The belt that turns a wafer robot's column runs under a lifted plate, and a smooth idler on its back tightens it. Design the adjustable shaft that carries this idler.

All heights are from the plate's top face.

- Plate: 21 mm thick, with a 12 mm through bore. The bore's axis stands 2 mm from the idler's nominal centre, 47 degrees off the direction in which the idler presses into the belt.
- Idler: 28 mm across on a hub 10 mm long with a 4 mm bore. The hub's upper face belongs 22.5 mm below.
- Lock: an M4 set screw in the plate reaches the bore from the side, 10.5 mm below.
- Access for adjusting is from above. At the top of the lift only 9 mm remain over the plate.

At a peak of 4 N m on a 45.8 mm pitch radius the belt pulls 87 N. It bends 39 degrees over the idler, which gives 2 x 87 x sin 19.7° = 59 N, plus the share from pretension. One per robot, 400 robots a year.

With the bore 2 mm beside the idler's centre, an eccentric is the simplest adjuster: a turn of 60 degrees moves the idler about 2 mm into the belt.

I turn it from 303 stainless, which cuts well and stands up to a set screw. The body is 11.97 mm, a close running fit in the 12 mm bore, and 22.5 mm long, so the idler's hub seats 1.5 mm clear of the plate. The M4 thread for the idler's screw is milled 2 mm off centre and 9 mm deep. It leaves 2 mm of wall on its thin side.

Where the lock screw bears, the body is necked to 11 mm over a length of 5 mm. Any burr the screw raises then lies below the fitted surface, and the shaft can still be turned or drawn out.

A 14 mm head rests on the plate. It is 5.5 mm high, inside the 9 mm available, and has two flats 8 mm apart for a spanner.

CAD program (CadQuery, mm):

```python
"""Theta eccentric."""

import cadquery as cq

SLIP = 0.03
FACE = 10
CARRIAGE_Z = 97
CARRIAGE_T = 21
CARRIAGE_TOP = CARRIAGE_Z + CARRIAGE_T
ECCENTRIC_D = 12
ECCENTRIC_WAIST = (11, 5)
ECCENTRIC_LOCK_H = 10.5
ECCENTRIC_HEAD_D, ECCENTRIC_HEAD_H, ECCENTRIC_FLATS = 14, 5.5, 8
PULLEY_Z = {"theta": 85.5, "reach": 73.5}  # lower ends of the teeth
IDLER_THROW = 2
IDLER_FLAT_H = 4


def profile(*corners):
    """Half the section of a turned piece, from (diameter, z) corners."""
    return cq.Workplane("XZ").polyline([(d / 2, z) for d, z in corners]).close()


axis = "theta"

length, body, (waist, width) = CARRIAGE_TOP - PULLEY_Z[axis] - FACE, ECCENTRIC_D - SLIP, ECCENTRIC_WAIST
waist_z = ECCENTRIC_LOCK_H - CARRIAGE_T

shaft = profile(
    (0, -length),
    (body - 0.6, -length),
    (body, 0.3 - length),
    (body, waist_z - width / 2),
    (waist, waist_z - width / 2),
    (waist, waist_z + width / 2),
    (body, waist_z + width / 2),
    (body, 0),
    (ECCENTRIC_HEAD_D, 0),
    (ECCENTRIC_HEAD_D, ECCENTRIC_HEAD_H),
    (0, ECCENTRIC_HEAD_H),
).revolve(360, (0, 0, 0), (0, 1, 0))

idler_hole = cq.Workplane("XY", origin=(IDLER_THROW, 0, -length)).circle(4 / 2).extrude(9)

# A milled flat on each side of the head
flats = (
    cq.Workplane("XY", origin=(0, 0, ECCENTRIC_HEAD_H - IDLER_FLAT_H))
    .pushPoints([(0, ECCENTRIC_FLATS / 2 + 5 / 2), (0, -ECCENTRIC_FLATS / 2 - 5 / 2)])
    .rect(30, 5)
    .extrude(IDLER_FLAT_H)
)

result = shaft.cut(idler_hole).cut(flats)
```
